Two posts behind a soccer robot's air tank hold up the camera plate and take the kick cylinder's thrust. One design must serve left and right; twelve a year.

Heights are from the deck's top, where the post stands on one M4 screw from below. The camera plate lies on top at 200, with one M4 screw from above. Three things are screwed on in the fore-and-aft direction, on the post's centre line:

- the tank, in front, by an M6 screw from behind at 137
- a cross beam, 20 high, in front, by an M5 screw from behind at 181
- on the left post only, a pressure regulator behind, by two M4 screws from the front at 50 and 66

Each kick pulls the post upward with about 140 N through the beam. The tank weighs about 1 kg.

Everything attaches on one centre line or at the ends, so a plain bar does the job: aluminium 6061, 20 mm square, sawn to 200, milled down to 20 by 18, drilled in a jig and powder coated. Bar of 20 by 18 isn't a usual stock size.

All cross holes go straight through from front to back. The post is then the same on both sides, and the right one simply leaves the regulator's two holes empty. They are clearance holes, since tank, beam and regulator hold the threads.

The M6 hole is the largest, 6.6 mm, and leaves 5.7 on each side of it. There 140 N on 20 × 11.4 mm is under 1 MPa; the screws set the section, not the load.

Each end has an M4 thread, 10 deep and drilled to about 12. The upper one ends 4 mm above the beam's hole at 181, so the two don't meet.

The part in CadQuery (millimetres):

```python
"""Rear upright."""

import cadquery as cq

SIDES = (-1, 1)
THICK = 4
PITCH = {3: 0.5, 4: 0.7, 5: 0.8, 6: 1}
CLEAR = {3: 3.4, 4: 4.5, 5: 5.5, 6: 6.6}
DECK_Z, DECK_T = 218, THICK
DECK_TOP = DECK_Z + DECK_T
EYE_Z = 406
BEAM_SCREW_Z = EYE_Z - 3
UPRIGHT = (20, 18)
UPRIGHT_H = 200
TANK_Z = 359
REGULATOR_Z = 280
REGULATOR_SCREW_Z = 8


def blind_threads(body, size, depth, face):
    """Tapped so deep, and drilled three pitches deeper."""
    body = body.faces(face).workplane().circle(size / 2).cutBlind(-depth)
    drill = size - PITCH[size]
    return body.faces(face).workplane().circle(drill / 2).cutBlind(-(depth + 3 * PITCH[size]))


def upright_blank():
    upright = cq.Workplane("XY").box(*UPRIGHT, UPRIGHT_H, centered=(True, True, False))
    upright = blind_threads(upright, 4, 10, "<Z")
    return blind_threads(upright, 4, 10, ">Z")


def make_rear_upright():
    aft = cq.Workplane("YZ", origin=(UPRIGHT[0] / 2, 0, 0))
    return (
        upright_blank()
        .copyWorkplane(aft)
        .pushPoints([(0, TANK_Z - DECK_TOP)])
        .hole(CLEAR[6])
        .copyWorkplane(aft)
        .pushPoints([(0, BEAM_SCREW_Z - DECK_TOP)])
        .hole(CLEAR[5])
        .copyWorkplane(aft)
        .pushPoints([(0, REGULATOR_Z + a * REGULATOR_SCREW_Z - DECK_TOP) for a in SIDES])
        .hole(CLEAR[4])
    )


result = make_rear_upright()
```
